- Datum: a robot's elbow axis; x to the rear, y right along the axis, z up, in mm.
- The cover closes the open left and rear of the cast elbow housing, flush with its skin: rear x = 62, top z = 194.
- The housing's edges lie at y = 50 and, in front, x = −76; below z = 30 the front edge slants back to x = −66, z = 4, then turns forward and leaves through the lower front wall, square to it. Inside them a lip, 6.8 under the skin, carries sponge strip 4 thick, to be squeezed by about 30%.
- M5 threads in as-cast lugs: (−66, −92, 61) facing left; (−14, −56, 180) on the upper left bevel; (58, 43, 117) facing rear; (48, 31, −28) on the lower rear bevel.
- Clear the elbow motor: 80 square on the axis, its corners notched by 14 each way (those of its flange, y = 12 to 20, are only rounded to Ø104), then a Ø72 cap ending at y = −118, with plugs reaching x = −53.
- Clear the roll motor: 60 square round y = −48, z = 111, ending at x = 51.
- It keeps out spatter and bears no drive load.
- 800 a year, light, as it rides on the arm.

The cover is a deep faceted shell with a bulge, which sheet could give only with many folds and welds. Sand casting in A356 gives it in one light piece that spatter doesn't melt through.

The lip sets the wall: 4 mm under the skin leaves 2.8 mm for the 4 mm strip, a 30% squeeze. A 1.5 mm gap at the seam takes up casting errors.

A flat left side at y = −96 would cut into the elbow motor's cap. Only there does the shell bulge out, to y = −124, which leaves 2 mm inside. The roll motor fits under the plain rear wall.

The side walls have 1.2° of draft toward the left, so the pattern draws that way, and the outer edges are rounded.

The lugs stay as cast, so the M5 screws get Ø7 holes and the cover finds its own place. Machining is four holes and a Ø14 recess at the rear screw.

The part in CadQuery (millimetres):

```python
"""Elbow cover."""

import math
import cadquery as cq

DRAFT = 1.2  # on cast walls, degrees
BLEND = 3  # where cast walls meet
ELBOW_SIDE = [(62, 194), (-92, 194), (-92, 48), (-56, -44), (-30, -64), (30, -64), (62, -14)]  # x, z at the seam
ELBOW_LEFT, ELBOW_SEAM_Y, ELBOW_SEAM_X, SEAM = -96, 50, -76, 1.5
SEAM_FOOT = [(ELBOW_SEAM_X, 30), (-66, 4), (-90, -5.4)]  # x, z: the seam turns to leave the wall square
LEFT_BEVEL = ((-50, 192), (-96, 144))  # y, z
BULGE_SIDE = [(58, 47), (-59, 47), (-61, -14), (-50, -43), (-27, -58), (27, -58), (58, -11)]
BULGE_Y, BULGE_BEVEL = -124, 18
COVER_WALL = 4
ELBOW_EDGE = 7
COVER_HOLE = 7  # for M5: the cover finds its place on four lugs that stay as cast
COVER_RECESS = (14, 1)  # round the rear screw: across, deep
LEFT = (0, -1, 0)
REAR = (1, 0, 0)


def bevel(a, b, x=0, along=0.0):
    """The plane of the elbow's bevel from a to b (y, z), looking out, with its origin that share of the way along."""
    y, z = (u + (v - u) * along for u, v in zip(a, b))
    normal = cq.Vector(0, a[1] - b[1], b[0] - a[0]).normalized()
    return cq.Plane(origin=(x, y, z), xDir=REAR, normal=normal if normal.z > 0 else normal * -1)


def facet(a, b, along, y):
    """The plane of the elbow's drafted wall from a to b (x, z), looking out, with its origin that share of the way along."""
    out, slope = cq.Vector(b[1] - a[1], 0, a[0] - b[0]).normalized(), math.tan(math.radians(DRAFT))
    point = cq.Vector(a[0] + (b[0] - a[0]) * along, y, a[1] + (b[1] - a[1]) * along) - out * (slope * (ELBOW_SEAM_Y + 2 - y))
    return cq.Plane(origin=point, xDir=cq.Vector(b[0] - a[0], 0, b[1] - a[1]), normal=out + cq.Vector(0, -slope, 0))


COVER_HEADS = {  # where each head lies
    "left": cq.Plane(origin=(-66, ELBOW_LEFT, 61), xDir=REAR, normal=LEFT),
    "top": bevel(*LEFT_BEVEL, -14, 0.2),
    "rear": cq.Plane(
        origin=facet(ELBOW_SIDE[-1], ELBOW_SIDE[0], 0.63, 43).origin - cq.Vector(COVER_RECESS[1], 0, 0),
        xDir=(0, 1, 0),
        normal=REAR,
    ),
    "bottom": facet(ELBOW_SIDE[-2], ELBOW_SIDE[-1], 0.68, 31),
}


def elbow_skin(wall=0):
    """The faceted box that the cover is cut from; with a wall, the room inside."""
    side = cq.Workplane("XZ", origin=(0, ELBOW_SEAM_Y + 2, 0)).polyline(ELBOW_SIDE).close()
    if wall:
        side = side.offset2D(-wall, "intersection")
    beyond_bevel = cq.Workplane(bevel(*LEFT_BEVEL)).workplane(offset=-wall).rect(999, 999).extrude(999)
    return (
        side.extrude(ELBOW_SEAM_Y + 2 - ELBOW_LEFT - wall, taper=DRAFT)
        .cut(beyond_bevel)
        .edges("not >Y")
        .fillet(max(ELBOW_EDGE - wall, 2))
    )


def bulge(wall=0):
    """The cover's bulge over the elbow motor's encoder."""
    (x0, z0), (x1, z1) = BULGE_SIDE[-2:]
    sections = []
    for y, lean, rear in (
        (ELBOW_LEFT + 10, 0.1, x1),
        (BULGE_Y + wall, 1.5, x1 - BULGE_BEVEL + 1.5),
    ):
        foot = z0 + (z1 - z0) * (rear - x0) / (x1 - x0)
        corners = [(rear, BULGE_SIDE[0][1]), *BULGE_SIDE[1:-1], (rear, foot)]
        side = cq.Wire.makePolygon([cq.Vector(x, y, z) for x, z in corners], close=True)
        side = side.offset2D(-(wall + lean), "intersection")[0]
        sections.append(side.fillet2D(7 - wall, side.Vertices()))
    return cq.Workplane(obj=cq.Solid.makeLoft(sections, True)).faces("<Y").edges().fillet(5 - wall)


def cover_share(gap):
    """All that lies behind and left of the seam."""
    return (
        cq.Workplane("XZ", origin=(0, ELBOW_SEAM_Y - gap, 0))
        .polyline([(ELBOW_SEAM_X, 300), *SEAM_FOOT, (SEAM_FOOT[-1][0], -200), (200, -200), (200, 300)])
        .close()
        .offset2D(-gap)
        .extrude(200 + ELBOW_SEAM_Y - gap)
    )


def cover_outside():
    skin, swell = elbow_skin(), bulge()
    walls = [cq.Compound.makeCompound(body.faces().vals()) for body in (skin, swell)]

    def where_walls_meet(edge):
        middle = cq.Vertex.makeVertex(*edge.positionAt(0.5).toTuple())
        return all(middle.distance(wall) < 0.01 for wall in walls)

    return skin.union(swell).edges().filter(where_walls_meet).fillet(BLEND).intersect(cover_share(SEAM))


def open_room(wall, beyond):
    """The room inside a wall, carried straight on so far beyond the seam."""
    end = cq.Workplane("XZ", origin=(0, ELBOW_SEAM_Y - 5, 0)).rect(999, 999).extrude(-20)
    return elbow_skin(wall).cut(end).faces(">Y").wires().toPending().extrude(-(5 + beyond))


cover = cover_outside().cut(open_room(COVER_WALL, 5).union(bulge(COVER_WALL)))
cover = cover.cut(cq.Workplane(COVER_HEADS["rear"]).circle(COVER_RECESS[0] / 2).extrude(2))
for head in COVER_HEADS.values():
    cover = cover.cut(cq.Workplane(head).circle(COVER_HOLE / 2).extrude(COVER_WALL + 1, both=True))

result = cover
```
